- Front half of a cutter's frame; a rear plate stands 72 mm behind it.
- Datum: inner face, midway between the jaw pivots; z up, depths outward.
- Pivot pins at (±75, 0): 65 mm to depth 28.5, then 50 mm right through to a nut whose collar is locked by M6 screws on a 64 circle. 283 kN each.
- Jaw thrust washers, 80 across, run at depth 9. A link between the jaws sweeps to depth 22.7, and enters from below.
- Cylinder pins, 40 mm, at (±178, 312): 141 kN each. From 42 mm below the pins the cylinders are up to 165 across, wider than the gap between the plates, and they lean out 11 to 13°. Their shrouds' ears turn on the pins at depth 17.8.
- Slewing flange welded on at z = 358.
- Three 12.7 mm webs with tabs 40 x 3, centred at (±86.4, 165) upright and (0, 156.4) across.
- Guide pad, 62 x 28, turned 83.5°, at (-77, -83.5), changed with the jaws in place.
- Link grease points behind (0, 0) and (23, 62) when the jaws' tips meet; hose joints behind z = 256 to 326.
- Abrasive rubble. 150 a year.

At 150 a year a casting pattern for a plate this size is hard to pay off, so I flame cut 50.8 mm wear plate and mill it. The steel also suits the loads: a cylinder pin has 18 mm of wall on its outer side and far more on its inner, and even 18 mm each side at 17 mm thickness would see only 141,000/(36 × 17) = 230 MPa at every full stroke.

The full 50.8 mm stays only round and between the pivots. After the 9 mm recess for the jaws, a 65 mm socket 29 mm deep still has 20 mm to hold the pin, and a 50 mm hole leads on to the nut. Above the pivots the plate slopes down to 17 mm, which saves weight and clears the shrouds' ears by 0.8 mm. The cylinders don't fit between the plates, so the plate is waisted below their pins to let them hang beside it.

The link runs in a channel 23.5 mm deep, open at the throat. The guide pad's pocket is open at the plate's edge, so the pad slides out. Shallow pockets locate the webs for welding. Two 21 mm holes let a grease gun through, and a window with a recessed seat for a cover gives access to the hose joints. The sockets are bored after welding, in line with the rear plate.

The model, in build123d:

```python
"""Frame plate, lying on its inner face: the brief's z runs along Y here, and depth along Z."""

import math
from collections import namedtuple
from build123d import *

T_COVER = 4.76
T_EAR = 12.7
T_FRAME = 50.8
Bore = namedtuple("Bore", "at along d depth tap tap_depth pitch", defaults=(0, 0, 0))
UP, DOWN = (0, 0, 1), (0, 0, -1)


def around(radius, count, first=0):
    return [(radius * math.cos(math.radians(first + 360 * k / count)), radius * math.sin(math.radians(first + 360 * k / count))) for k in range(count)]


def tapped(points, z, size, through=0, depth=0):
    """Metric coarse holes that go down from z, through a plate or blind."""
    pitch, drill = {5: (0.8, 4.2), 6: (1, 5), 8: (1.25, 6.8), 10: (1.5, 8.5), 12: (1.75, 10.2)}[size]
    return [Bore((x, y, z), DOWN, drill, (through or depth) + 3 * pitch, size, through or depth, pitch) for x, y in points]


FRAME_TOP = 358
PIVOT_X = 75
UPPER_PIN = (178, 312)
GREASE_WINDOWS = [(0, 0), (23, 62)]
LEVEL_LOW, LEVEL_HIGH, LEVEL_FLOOR, LEVEL_THROAT, SLOPE = 43, 17, 9, 31, (72, 205)
LEVEL_HUB, LEVEL_LINK, HUB_R = 9, 23.5, 40  # the inner faces are recessed for the hubs, and deeper for the link, round a land for each thrust washer
HUB_RECESS = [(-140, -130), (140, -130), (140, 45), (-140, 45)]
LINK_CHANNEL = [(-50, -130, 0), (35, -130, 0), (PIVOT_X, 0, -HUB_R), (35, 68, 35), (-1, 39, 35), (-PIVOT_X, 0, -HUB_R), (-15, -55, 35)]  # open to the throat, where the link comes in
PIVOT_D, PIVOT_END_D, SOCKET_FLOOR = 65, 50, 29  # a pivot pin sits in a socket of the front plate, and only its end goes on to the nut
PIN_D, GREASE_WINDOW_D = 40, 21
WAIST = [(198, 80, -100), (153, 220, -55), (*UPPER_PIN, 38), (163, FRAME_TOP, 0)]  # circles x, z, radius, which the edge runs round
THROAT_EDGE = [(-88, -111, 12), (-59, -119, 3), (-49, -92, -7), (22, -55, 30)]
POCKET_TOP, POCKET_L, POCKET_TILT = 225, 164, 9.5  # its floor leans with the plate's face
POCKET_FLOOR = Pos(0, POCKET_TOP, LEVEL_FLOOR) * Rot(-POCKET_TILT, 0, 0)
FRAME_POCKET = [(-85, -POCKET_L, 22), (85, -POCKET_L, 22), (85, 0, 40), (-85, 0, 40)]  # corners x, z, radius
THROAT_RELIEF = [(21, -100), (130, -100), (130, -50), (21, -50, 14)]
THROAT_STEPS = ([(-54, -130), (60, -130), (60, -58), (-39.5, -58, 7), (-54, -87)], [(-54, -130), (60, -130), (60, -80), (-50.5, -80, 7), (-54, -87)], (41, 39, 37, 35, 33, LEVEL_THROAT))
HATCH = [(-42, 233, 20), (42, 233, 20), (72, 254, 12), (82, 342, 9), (-82, 342, 9), (-72, 254, 12)]
HATCH_WINDOW = [(-48, 256, 20), (48, 256, 20), (58, 326, 15), (-58, 326, 15)]
HATCH_SCREWS = [(0, 242), (-62, 261), (62, 261), (-71, 331), (71, 331)]
HATCH_FLOOR = LEVEL_HIGH - T_COVER
LOCK_R, NUT_TURNS = 32, {1: 15, -1: 30}  # how far each pivot nut stands round
GUIDE_AT, GUIDE_LEAN, GUIDE, GUIDE_CORNER, GUIDE_SUNK, GUIDE_PITCH, GUIDE_CBORE = (-77, -83.5), 83.5, (62, 28, 18), 7, 15.7, 35, (20, 11)
GUIDE_SCREWS = [(GUIDE_AT[0] + x, GUIDE_AT[1] + z) for x, z in around(GUIDE_PITCH / 2, 2, GUIDE_LEAN)]
LOCK_HOLES = tapped([(s * PIVOT_X + x, z) for s in (1, -1) for x, z in around(LOCK_R, 12, NUT_TURNS[s])], T_FRAME, 6, depth=14)  # twelve places for the six lock screws
Side = namedtuple("Side", "boss pad_r hand bore lock_holes")  # what differs between the plates; boss: the edge round a pivot
FRONT_SIDE = Side((PIVOT_X, 0, 42), 39, 1, PIVOT_END_D, LOCK_HOLES)
HATCH_HOLES = tapped(HATCH_SCREWS, HATCH_FLOOR, 5, HATCH_FLOOR)
WEB_X, WEB_FOOT, CROSS_WEB_Z = 80, 85, 150  # two upright webs and one across them close the frame to a box
WEB_TAB, TAB_PLAY = (40, 3), 0.4  # their tabs sit in pockets, and locate the plates for welding


def belt(circles):
    """The face whose edge runs anticlockwise round circles (x, y, r) on their tangents; r < 0 is a hollow, r = 0 a corner."""
    turns = []
    for (x, y, r), (u, v, q) in zip(circles, circles[1:] + circles[:1]):
        turns.append(math.atan2(v - y, u - x) - math.acos((r - q) / math.hypot(u - x, v - y)))
    on = lambda c, a: (c[0] + c[2] * math.cos(a), c[1] + c[2] * math.sin(a))
    with BuildSketch() as sketch:
        with BuildLine():
            for k, c in enumerate(circles):
                come, go = turns[k - 1], turns[k]
                if c[2]:
                    sweep_by = (go - come) % math.tau if c[2] > 0 else -((come - go) % math.tau)
                    ThreePointArc(on(c, come), on(c, come + sweep_by / 2), on(c, go))
                Line(on(c, go), on(circles[(k + 1) % len(circles)], go))
        make_face()
    return sketch.sketch


def rounded(corners):
    """The polygon through corners (x, y), each rounded by its third number if it has one."""
    points, ends = [Vector(c[0], c[1]) for c in corners], []
    with BuildSketch() as sketch:
        with BuildLine():
            for k, p in enumerate(points):
                r = corners[k][2] if len(corners[k]) > 2 else 0
                a, b = (points[k - 1] - p).normalized(), (points[(k + 1) % len(points)] - p).normalized()
                half = math.acos(a.dot(b)) / 2
                ends.append((p + a * r / math.tan(half), p + b * r / math.tan(half)))
                if r:
                    ThreePointArc(ends[-1][0], p + (a + b).normalized() * (r / math.sin(half) - r), ends[-1][1])
            for k in range(len(points)):
                Line(ends[k - 1][1], ends[k][0])
        make_face()
    return sketch.sketch


def terraces(highest, lowest, levels, outline=rounded):
    """Each level with its contour, in even steps from the highest contour to the lowest."""
    share = lambda k: k / max(len(levels) - 1, 1)
    return [(level, outline([tuple(u + (v - u) * share(k) for u, v in zip(a, b)) for a, b in zip(highest, lowest or highest)])) for k, level in enumerate(levels)]


def bores(holes):
    """What drills and taps take away."""
    out = []
    for h in holes:
        thread = [(h.tap, 0), (h.tap, h.tap_depth), (h.d, h.tap_depth)] if h.tap else [(h.d, 0)]
        with BuildPart() as hole:
            revolve(Plane.XZ * rounded([(d / 2, z) for d, z in [(0, 0), *thread, (h.d, h.depth), (0, h.depth + 0.3 * h.d)]]), Axis.Z)
        out.append(Plane(h.at, z_dir=h.along) * hole.part)
    return out


def guide_pocket():
    """Open to the lobe's outer edge, so that pad and shim slide out while the jaws stay in."""
    with BuildSketch() as pocket:
        with Locations(Pos(GUIDE_AT) * Rot(0, 0, GUIDE_LEAN) * Pos(0, GUIDE[1])):
            RectangleRounded(GUIDE[0] + 0.2, 3 * GUIDE[1] + 0.2, GUIDE_CORNER + 0.1)
    return pocket.sketch


def web_pockets():
    with BuildSketch() as pockets:
        with Locations(*[Pos(s * (WEB_X + T_EAR / 2), WEB_FOOT + WEB_X) * Rot(0, 0, 90) for s in (1, -1)], Pos(0, CROSS_WEB_Z + T_EAR / 2)):
            SlotCenterToCenter(WEB_TAB[0], T_EAR + TAB_PLAY)
    return pockets.sketch


def frame_outline(side):
    edge = [side.boss, *WAIST]
    return belt(edge + [(-x, z, r) for x, z, r in reversed(edge)] + THROAT_EDGE)


def pivot_pad(side):
    return belt([(PIVOT_X, 0, side.pad_r), (-PIVOT_X, 0, side.pad_r)])


def inner_recesses(side):
    """Name, level and outline of each."""
    channel = belt([(side.hand * x, z, r) for x, z, r in LINK_CHANNEL[::side.hand]])
    return [("recess for the hubs", LEVEL_HUB, rounded(HUB_RECESS)), ("guide pocket", GUIDE_SUNK, guide_pocket()), ("channel for the link", LEVEL_LINK, channel)]


def side_plate(side):
    """Both plates have a guide lobe, one for each jaw."""
    with BuildPart() as piece:
        extrude(frame_outline(side), LEVEL_LOW, dir=UP)
        extrude(pivot_pad(side), T_FRAME, dir=UP)
        extrude(Plane.YZ * rounded([(SLOPE[0], LEVEL_LOW), (SLOPE[1], LEVEL_HIGH), (FRAME_TOP + 5, LEVEL_HIGH), (FRAME_TOP + 5, T_FRAME), (SLOPE[0], T_FRAME)]), 250, both=True, mode=Mode.SUBTRACT)
        extrude(POCKET_FLOOR * rounded(FRAME_POCKET), LEVEL_HIGH, dir=Plane(POCKET_FLOOR).z_dir, mode=Mode.SUBTRACT)
        for level, contour in [(LEVEL_THROAT, rounded(THROAT_RELIEF)), *terraces(*THROAT_STEPS), (HATCH_FLOOR, rounded(HATCH)), (0, rounded(HATCH_WINDOW))]:
            extrude(Plane.XY.offset(level) * contour, T_FRAME, dir=UP, mode=Mode.SUBTRACT)
        for _, level, contour in inner_recesses(side):
            extrude(contour, level, dir=UP, mode=Mode.SUBTRACT)
        extrude(web_pockets(), WEB_TAB[1] + TAB_PLAY, dir=UP, mode=Mode.SUBTRACT)
        for s in (1, -1):
            with Locations((s * PIVOT_X, 0, T_FRAME)):
                CounterSinkHole(side.bore / 2, side.bore / 2 + 1, counter_sink_angle=90)
            with Locations((s * UPPER_PIN[0], UPPER_PIN[1], LEVEL_HIGH)):
                CounterSinkHole(PIN_D / 2, PIN_D / 2 + 1, counter_sink_angle=90)
        with Locations(*GREASE_WINDOWS):  # the grease gun reaches the link pins through the front plate's
            Hole(GREASE_WINDOW_D / 2)
        with Locations(*[(*p, LEVEL_LOW) for p in GUIDE_SCREWS]):
            CounterBoreHole(5.5, GUIDE_CBORE[0] / 2, GUIDE_CBORE[1])
        add(bores(side.lock_holes + HATCH_HOLES), mode=Mode.SUBTRACT)
    return piece.part


with BuildPart() as front:
    add(side_plate(FRONT_SIDE))
    with Locations(*[(s * PIVOT_X, 0, SOCKET_FLOOR) for s in (1, -1)]):
        Cylinder(PIVOT_D / 2, SOCKET_FLOOR, align=(Align.CENTER, Align.CENTER, Align.MAX), mode=Mode.SUBTRACT)

result = front.part
```
